Please design the dry housing for a pool robot's motors, used 5 m deep (0.5 bar outside). Datum: middle of its open bottom, which a lid closes; X across, Z up.

- Two gearmotors lie along X at Z = 46, shafts outward: 60 mm square flanges at X = ±129.6, each with a round pilot 16 mm across and 4 mm high, M5 threads on a 48 mm square, 12 mm shafts, 6 N m peak. Each shaft takes two 12 × 22 × 6 lip seals.
- A pump motor, 68 mm across, hangs centrally from a 64 mm flange against the roof's underside at Z = 90. Its M32 neck passes through to a nut; two 4.2 mm holes at X = ±26 stop rotation.
- A cable socket, M16 with a flat at 15 mm, sits at X = -72, Y = -26. The cable clamp's feet stand 22 mm either side at Z = 107.
- Frame posts at X = ±154, Y = ±50, Z = 0.

The frame's walls are 325 mm apart. 15,000 a year.

Glass-filled polypropylene is stiff, takes chlorinated water and moulds to this deep shape. Walls are 3 mm. Taken as a long plate clamped at its edges, the roof spans about 90 mm, so 0.5 bar gives 0.05 × 90² / (2 × 3²) = 23 MPa, well below the material's strength.

The 22 mm seal seats are moulded into bosses on the end walls, in line with each gearbox. A slide at each end forms them with the screw holes. At 6 N m, each of the four motor screws takes 6,000 / (4 × 34) = 44 N. Each of these eight holes has a recess for an O-ring under the screw's head.

Two pegs on the roof's underside take the pump motor's torque, and a hole with a flat holds the socket. The clamp's posts stand on ribs that run to the side walls, so a tug on the cable doesn't bend the roof alone. A 4 mm flange with 16 screw bosses, and ribs between those on its long sides, takes the lid, and four ears reach the frame's posts.

CAD program (build123d, mm):

```python
"""Motor box. Its open bottom, the brief's Z = 0, lies at Z = 106 here; X and Y are as in the brief."""

import math
from build123d import *

DRAFT = 0.012                 # slope that post(), pilot() and rib() give, 0.7 degrees
PILOT = {2.9: 2.3, 3.5: 2.7, 4.2: 3.3}       # cored holes for thread-forming screws
CLEAR = {2.9: 3.2, 3.5: 3.9, 4.2: 4.6}
DISC_Z = 152
FRAME_WAIST = 106
SEAT_AT = (154, 50)
BOX_HALF, BOX_WALL, BOX_TOP, FLANGE_HALF, FLANGE_T = (134, 49), 3, 199, (148, 63), 4
LID_PITCH, LID_SCREW_Y, END_SCREW = 48, 58, (143, 39)
GEAR_X = 129.6
GEAR_HOLES = 24
GEAR_SEAT_X = 136
SEAL_X = 134.5
DRIVE_SEAL = (12, 22, 6)
PUMP_HOLES = 26
PAD_Z = 200.5
NOSE_THREAD = (32, 1.5)
PEG_HOLE_D = 4.2
SOCKET_AT = (-72, -26)
SOCKET_FLAT = 15
CLAMP_FOOT = (22, 213)
RIGHT = Plane.YZ.location
LEFT = Rot(0, 0, 180) * RIGHT
SIDES = (RIGHT, LEFT)


def both(u, v):
    return [(u, v), (-u, v)]


def four(u, v):
    return [(u, v), (-u, v), (-u, -v), (u, -v)]


def oblong(half_u, half_v, r):
    return [(u, v, r) for u, v in four(half_u, half_v)]


def outline(corners, inset=0.0):
    """A face through corners (u, v, radius), counter-clockwise, moved inward by inset."""
    points, bends = [Vector(c[0], c[1]) for c in corners], []
    for k, here in enumerate(points):
        before, after = (here - points[k - 1]).normalized(), (points[(k + 1) % len(points)] - here).normalized()
        turn = math.atan2(before.cross(after).Z, before.dot(after))
        here = here + Vector(0, 0, 1).cross(before + after) * (inset / (1 + before.dot(after)))
        r = max(corners[k][2] - math.copysign(1, turn) * inset, 0.4) if len(corners[k]) > 2 and corners[k][2] else 0
        reach = r * math.tan(abs(turn) / 2)
        bends.append((here - before * reach, before, here + after * reach, r))
    edges = []
    for k, (start, way, end, r) in enumerate(bends):
        edges.append(Edge.make_line(bends[k - 1][2], start))
        if r:
            edges.append(Edge.make_tangent_arc(start, way, end))
    return Face(Wire(edges))


def levels(corners, *steps, plane=Plane.XY):
    """Sections for a drafted loft: the outline at each (height, inset)."""
    return [plane.offset(height) * outline(corners, inset) for height, inset in steps]


def profile(*points, plane=Plane.XZ):
    """A section through points (r, z). A pair of points is an arc through the first to the second."""
    edges, here = [], points[0]
    for step in (*points[1:], points[0]):
        if isinstance(step[0], tuple):
            edges.append(Edge.make_three_point_arc(here, *step))
            here = step[1]
        elif step != here:
            edges.append(Edge.make_line(here, step))
            here = step
    return plane * Face(Wire(edges))


def post(d, z0, z1, draft=DRAFT):
    """A round boss or cored hole, d across at z0, that narrows toward z1."""
    tip = d / 2 - abs(z1 - z0) * draft
    return Solid.revolve(profile((0, z0), (d / 2, z0), (tip, z1), (0, z1)), 360, Axis.Z)


def pilot(screw, mouth, floor):
    """The cored hole for a thread-forming screw, with its lead-in."""
    r, lead = PILOT[screw] / 2, math.copysign(0.6, floor - mouth)
    tip = r - abs(floor - mouth) * DRAFT
    return Solid.revolve(profile((0, mouth), (r + 0.5, mouth), (r, mouth + lead), (tip, floor), (0, floor)), 360, Axis.Z)


def rib(x, y, z0, z1):
    """A drafted rib over the ranges x and y, rooted at z0."""
    (x0, x1), (y0, y1) = sorted(x), sorted(y)
    faces = levels([(x0, y0), (x1, y0), (x1, y1), (x0, y1)], (z0, 0), (z1, abs(z1 - z0) * DRAFT))
    return Solid.make_loft([f.outer_wire() for f in faces], ruled=True)


def flatted(d, across, one=False):
    """The section of a shaft with two flats, or with one."""
    r = d / 2
    h = across - r if one else across / 2
    w = math.sqrt(r * r - h * h)
    if one:
        return profile((w, h), (-w, h), ((0, -r), (w, h)), plane=Plane.XY)
    return profile((w, h), (-w, h), ((-r, 0), (-w, -h)), (w, -h), ((r, 0), (w, h)), plane=Plane.XY)


GEAR_SCREWS = [(u, DISC_Z + v) for u, v in four(GEAR_HOLES, GEAR_HOLES)]
PUMP_PEGS = both(PUMP_HOLES, 0)
LID_SCREWS = [spot for k in range(3) for spot in four((k + 0.5) * LID_PITCH, LID_SCREW_Y)] + four(*END_SCREW)
LID_RIBS = [s * (k + 0.5) * LID_PITCH / 3 for k in (0, 2, 3, 5, 6) for s in (1, -1)]    # two between each pair of screws
CLAMP_POSTS = [(SOCKET_AT[0] + s * CLAMP_FOOT[0], SOCKET_AT[1]) for s in (1, -1)]
ROOF_Z = BOX_TOP - BOX_WALL


def sealed_hole(seat, inside):
    """Clearance for an M5 flange screw, with a recess for O-ring 5 x 1.5 under its head; the flange bears on 48 mm2 round it."""
    return Solid.revolve(profile((0, seat + 1), (4.4, seat + 1), (4.4, seat - 1.15), (2.7, seat - 1.15), (2.62, inside), (0, inside)), 360, Axis.Z)


def seal_bore():
    """The 22 mm seat of a drive's two lip seals to DIN 3760, which have grease between them, and the hole for the gearbox's pilot."""
    r, mouth, inside = DRIVE_SEAL[1] / 2, SEAL_X + 2 * DRIVE_SEAL[2] + 1.2, GEAR_X - 1
    return Solid.revolve(profile((0, inside), (8.1, inside), (8.1, SEAL_X), (r, SEAL_X), (r, mouth - 1.2), (r + 0.5, mouth), (0, mouth)), 360, Axis.Z)


shell, z0, z1 = oblong(*BOX_HALF, 9), FRAME_WAIST, FRAME_WAIST + FLANGE_T
with BuildPart() as part:
    loft(levels(shell, (z0, 0), (BOX_TOP - 1.5, 0.92), (BOX_TOP, 2.2)), ruled=True)
    loft(levels(oblong(*FLANGE_HALF, 8), (z0, 0), (z1, 0.05)), ruled=True)
    for sx, sy in four(1, 1):
        ear = [(sx * SEAT_AT[0] + u, sy * SEAT_AT[1] + v, 5) for u, v in four(7, 6.5)]
        loft(levels(ear, (z0, 0), (z1, 0.05)), ruled=True)
    with Locations(*LID_SCREWS):
        add(post(7.4, z1 - 1, z1 + 11))
    add([rib((x - 1, x + 1), (s * 47, s * 61.5), z1 - 1, z1 + 8) for x in LID_RIBS for s in (1, -1)])
    with Locations(*SIDES):
        with Locations((0, DISC_Z)):
            add(post(DRIVE_SEAL[1] + 6, GEAR_X + 2, SEAL_X + 2 * DRIVE_SEAL[2] + 1.2))
        with Locations(*GEAR_SCREWS):
            add(post(13, GEAR_X + 2, GEAR_SEAT_X))
    add(post(NOSE_THREAD[0] + 16, ROOF_Z + 1, PAD_Z))
    # the cable clamp's posts, on ribs that take its pull to the side walls
    for x, y in CLAMP_POSTS:
        add(Pos(x, y) * post(9, ROOF_Z + 1, CLAMP_FOOT[1]))
        add(rib((x - 1.1, x + 1.1), (2.6 - BOX_HALF[1], BOX_HALF[1] - 2.6), ROOF_Z + 1, BOX_TOP + 7))
    with Locations(SOCKET_AT):
        add(rib((-CLAMP_FOOT[0], CLAMP_FOOT[0]), (-1.1, 1.1), ROOF_Z + 1, BOX_TOP + 7))
        add(post(31, ROOF_Z + 1, BOX_TOP + 8))
        add(post(26, BOX_TOP + 9, PAD_Z), mode=Mode.SUBTRACT)
    extrude(Pos(0, 0, z0 - 1) * outline(shell, BOX_WALL), ROOF_Z - z0 + 1, dir=(0, 0, 1), taper=0.6, mode=Mode.SUBTRACT)
    # ribs on which the gearboxes seat
    for x, y in four(GEAR_X + 1.5, GEAR_HOLES):
        rows = ((z0, 0.6, 1), (DISC_Z - 31, 1.5, 1.2), (ROOF_Z + 1, 1.5, 2))
        loft([Pos(x, y, z) * outline([(u, v) for u, v in four(deep, half)]) for z, deep, half in rows], ruled=True)
    with Locations(*SIDES):
        with Locations((0, DISC_Z)):
            add(seal_bore(), mode=Mode.SUBTRACT)
        with Locations(*GEAR_SCREWS):
            add(sealed_hole(GEAR_SEAT_X, GEAR_X - 1), mode=Mode.SUBTRACT)
    # the pump nose's hole, a recess for O-ring 34 x 2, and two pegs that take the motor's torque
    add(post(NOSE_THREAD[0] + 0.4, ROOF_Z, PAD_Z + 1), mode=Mode.SUBTRACT)
    add(post(38.1, ROOF_Z - 1, ROOF_Z + 1.5), mode=Mode.SUBTRACT)
    with Locations(*PUMP_PEGS):
        add(post(PEG_HOLE_D - 0.15, ROOF_Z + 1, ROOF_Z - 4))
    with Locations(SOCKET_AT):    # a hole with a flat, which keeps the socket from turning, and a groove for O-ring 19 x 1.5
        add(Solid.extrude(Pos(0, 0, ROOF_Z - 1) * flatted(16.3, SOCKET_FLAT + 0.25, one=True), (0, 0, 7)), mode=Mode.SUBTRACT)
        add(Solid.revolve(profile((9.4, PAD_Z + 1), (9.4, PAD_Z - 1.15), (11.4, PAD_Z - 1.15), (11.4, PAD_Z + 1)), 360, Axis.Z), mode=Mode.SUBTRACT)
    with Locations(*CLAMP_POSTS):
        add(pilot(4.2, CLAMP_FOOT[1], BOX_TOP + 0.5), mode=Mode.SUBTRACT)
    with Locations(*LID_SCREWS):
        add(pilot(3.5, z0, z1 + 9.5), mode=Mode.SUBTRACT)
    with Locations(*four(*SEAT_AT)):
        add(post(CLEAR[4.2] + 0.1, z1 + 1, z0 - 1), mode=Mode.SUBTRACT)

result = part.part
```
